**Function:** holds one end of a divider's adjusting screw on a leg, and swivels as the leg swings 32°.

Datum: the leg's front face, on the axis of its hole.

- **Leg:** 2.8 mm thick, 4.0 mm hole.
- **Washer behind the leg:** 6 mm outside diameter, 2.7 mm bore, 0.5 mm thick.
- **Screw:** M3 × 0.5 rod. Its axis crosses the hole's axis at a right angle, 3.7 mm in front of the face. It must not turn or shift in this piece.
- **Neighbour:** a 6.5 mm round stud on the other leg comes within 10.1 mm, centre to centre.
- **Load:** up to 115 N along the screw.
- The piece must stay on the leg for good and still swivel freely.
- Bench use with oil and steel dust; 20,000 a year.

This is a shoulder rivet with a threaded cross hole. The 3.9 mm shoulder turns in the 4.0 mm hole. At 3.0 mm long it stands 0.2 mm proud of the leg, so the washer is riveted against the shoulder and the leg stays free.

The 2.5 mm tail is closed to a domed head, 3.6 mm in diameter, which covers the washer's 2.7 mm bore. With 115 N acting 3.7 mm off the face, the shoulder bends at 115 × 3.7 / 5.8 = 73 MPa.

The body is 6.5 mm in diameter and 7 mm high. The M3 thread runs right across it, which gives more than two screw diameters of grip, and 2.2 mm of metal remains between hole and leg. The thread alone would let the screw turn with the nut, so the screw is fixed in it with high-strength thread lock, after both threads are cleaned of oil. Closed, the neighbouring stud is still 3.6 mm away.

It is turned from S235 bar, tail outward. The steel has no lead, because the tail must spread without cracking. The cross hole is drilled and tapped in a jig, and the stud is blackened before riveting.

The part in OpenSCAD (millimetres):

```openscad
/* Anchor stud. */

$fn = 96;

LEG_T = 2.8;  // 3 mm strip, ground on both faces
STUD_HOLE = 4;
TAIL_D = 2.5;
RIVET_D = 3.6;
RIVET_H = 1.7;
STUD_D = 6.5;
STUD_EDGE = 0.8;
PIP_D = 1.2;
PIP_H = 0.2;
STUD_H = 7;  // top above the leg's face
SCREW_H = 3.7;  // cross hole above the leg's face
SHOULDER_D = STUD_HOLE - 0.1;  // the stud still swivels once riveted
SHOULDER_L = LEG_T + 0.2;
WASHER_T = 0.5;
SCREW_D = 3;
eps = 0.01;

// A tail down from z = 0 through the grip: with its head, or still straight and of the same volume.
module rivet_tail(grip, riveted) {
    head_volume = PI * RIVET_H * (3 * pow(RIVET_D / 2, 2) + pow(RIVET_H, 2)) / 6;
    length = grip + (riveted ? eps : head_volume / (PI * pow(TAIL_D / 2, 2)));
    translate([0, 0, -length])
        cylinder(d = TAIL_D, h = length);
    if (riveted)
        rivet_head(grip);
}

module rivet_head(grip) {
    radius = (pow(RIVET_D / 2, 2) + pow(RIVET_H, 2)) / (2 * RIVET_H);
    bottom = -grip - RIVET_H;
    sweep = acos((radius - RIVET_H) / radius);
    steps = ceil($fn / 4);
    rotate_extrude()
        polygon([
            for (i = [0 : steps - 1])
                let (a = sweep * i / steps)
                [radius * sin(a), bottom + radius * (1 - cos(a))],
            [RIVET_D / 2, -grip],
            [0, -grip]
        ]);
}

// The shoulder rivet that both studs are drilled from; the origin lies on the leg's face.
module stud_body(riveted) {
    rotate_extrude()
        polygon([
            [0, -SHOULDER_L],
            [SHOULDER_D / 2, -SHOULDER_L],
            [SHOULDER_D / 2, 0],
            [STUD_D / 2, 0],
            [STUD_D / 2, STUD_H - STUD_EDGE],
            [STUD_D / 2 - STUD_EDGE, STUD_H],
            [PIP_D / 2, STUD_H],
            [PIP_D / 2 - PIP_H, STUD_H + PIP_H],
            [0, STUD_H + PIP_H]
        ]);
    rivet_tail(SHOULDER_L + WASHER_T, riveted);
}

// tapped M3
module screw_hole() {
    translate([0, 0, SCREW_H])
        rotate([0, 90, 0])
            cylinder(d = SCREW_D, h = 2 * STUD_D, center = true);
}

riveted = true;

difference() {
    stud_body(riveted);
    screw_hole();
}
```
